A robot fingertip needs a face that grips smooth objects.

- It is bonded into the gripping side of a hard nylon fingertip cover and must continue that cover's surface without a step.
- Measured from the last joint's axis, the cover's surface lies 6.8 mm deep at 14 and 22.5 mm along the finger, 5.5 mm at 28 and 3.4 mm at 31.7. Its half width at the last three places is 7.7, 7.1 and 5.6 mm.
- A metal core lies 4.4 mm deep as far as 22 mm along, then falls away from the surface. The cover must keep at least 1 mm over it.
- The fingertip presses with 15 N, and may drag sideways.
- Dry indoor use, with dust and skin grease.
- 400 a year.

Between surface and core there are only 6.8 - 4.4 = 2.4 mm, and the nylon needs at least one of them. I make the pad about 1 mm thick, which leaves 1.4 mm of cover along the middle. That is enough for grip, though not for much cushioning. At the pad's side edges the surface has curved 0.37 mm nearer the core, and the cover is down to 6.8 - 0.37 - 1 - 4.4 = 1.03 mm: it keeps its millimetre, with nothing to spare.

EPDM grips well and ages slowly indoors, but grease softens it and has to be wiped off. The pad is pressed in a simple two-plate mould, which 400 a year can bear.

In plan it is a rounded wedge from 16.4 to 31.9 mm along the finger, 9.2 mm wide at the rear and 7.2 toward the tip, so it follows the narrowing finger and has no corner to peel. Over roughly 113 mm² the 15 N make 0.13 MPa. The outer face is the cover's own surface, and the bed is the same surface set 1 mm in, so the thickness is nearly even. The steep rim sits in the recess and shields the bond from sideways drag.

CAD program (FreeCAD, mm):

```python
"""Distal pad."""

import math
import FreeCAD as App
import Part
from FreeCAD import Vector

CORE_TOP = 2
TIP_PAD_SKIN = (0, 1, -0.2)  # from a fingertip's rubber face to its bed
FULLNESS = 0.62
PAD = ((21, 4.6), (28.3, 3.6))
ROWS = ((-7, 7.95, 6.1, 11.4, 5.2, 3, 6.4), (5, 7.95, 6.2, 11.45, 5.2, 3, 6.4), (14, 7.95, 6.8, 11.5, 5.8, 3.8, 6.4),
        (22.5, 7.7, 6.8, 11.5, 6, 4.2, 6.5), (28, 7.1, 5.5, 11.4, 6.2, 5.2, 6.5), (31.7, 5.6, 3.4, 9.4, 5, 5, 5.4),
        (34, 3.3, 0.3, 6.6, 2.9, 2.9, 3), (35, 0.8, -2.3, 3.9, 0.6, 0.6, 0.6))


def section(z, x0, x1, y0, y1, across_x, low, high):
    """A skin's outline at z: four flats, joined by corners that are across_x wide, and low or high deep."""
    corners = (((x1, y0), (-across_x, 0), (0, low)), ((x1, y1), (0, -high), (-across_x, 0)),
               ((x0, y1), (across_x, 0), (0, -high)), ((x0, y0), (0, low), (across_x, 0)))
    poles = [[Vector(*c, z) + Vector(*leg, 0) * share
              for leg, share in ((a, 1), (a, 1 - FULLNESS), (b, 1 - FULLNESS), (b, 1))] for c, a, b in corners]
    edges = []
    for p, q in zip(poles, poles[1:] + poles[:1]):
        corner = Part.BezierCurve()
        corner.setPoles(p)
        edges += [corner.toShape(), Part.LineSegment(p[-1], q[0]).toShape()]
    return Part.Wire(edges)


def evened(rows, count=16):
    """Rows at even steps, on curves that pass through the given ones and never overshoot them."""
    steps = [math.hypot(b[0] - a[0], max(abs(v - u) for u, v in zip(a[1:5], b[1:5]))) for a, b in zip(rows, rows[1:])]
    rates = [[(v - u) / h for u, v in zip(a, b)] for a, b, h in zip(rows, rows[1:], steps)]
    slopes = [rates[0], *([2 * p * q / (p + q) if p * q > 0 else 0 for p, q in zip(a, b)] for a, b in zip(rates, rates[1:])), rates[-1]]
    out = []
    for i in range(count):
        run, k = i * sum(steps) / (count - 1), 0
        while k < len(steps) - 1 and run > steps[k]:
            run, k = run - steps[k], k + 1
        t, h = run / steps[k], steps[k]
        out.append([(1 + 2 * t) * (1 - t) ** 2 * a + t * (1 - t) ** 2 * h * p + t * t * (3 - 2 * t) * b + t * t * (t - 1) * h * q
                    for a, b, p, q in zip(rows[k], rows[k + 1], slopes[k], slopes[k + 1])])
    return out


def skin(rows):
    """The smooth solid through rows."""
    outlines = [(z, -half, half, -palm, back, *corners) for z, half, palm, back, *corners in rows]
    return Part.makeLoft([section(*row) for row in evened(outlines)], True, False, False, 8)


def tip_pad_plan(y):
    """The pad's front view at y: two arcs, joined by the lines that touch both."""
    (z0, r0), (z1, r1) = PAD
    tilt = math.asin((r0 - r1) / (z1 - z0))
    x_low, z_low = r0 * math.cos(tilt), z0 + r0 * math.sin(tilt)
    x_high, z_high = r1 * math.cos(tilt), z1 + r1 * math.sin(tilt)
    a, b = Vector(x_low, y, z_low), Vector(x_high, y, z_high)
    c, d = Vector(-x_high, y, z_high), Vector(-x_low, y, z_low)
    return Part.Face(Part.Wire([
        Part.LineSegment(a, b).toShape(),
        Part.Arc(b, Vector(0, y, z1 + r1), c).toShape(),
        Part.LineSegment(c, d).toShape(),
        Part.Arc(d, Vector(0, y, z0 - r0), a).toShape(),
    ]))


link_skin = skin(ROWS)
tip_pad_bed = link_skin.translated(Vector(*TIP_PAD_SKIN))
tip_pad_room = tip_pad_plan(-20).extrude(Vector(0, CORE_TOP + 20, 0)).cut(tip_pad_bed)

result = link_skin.common(tip_pad_room)
Part.show(result)
```
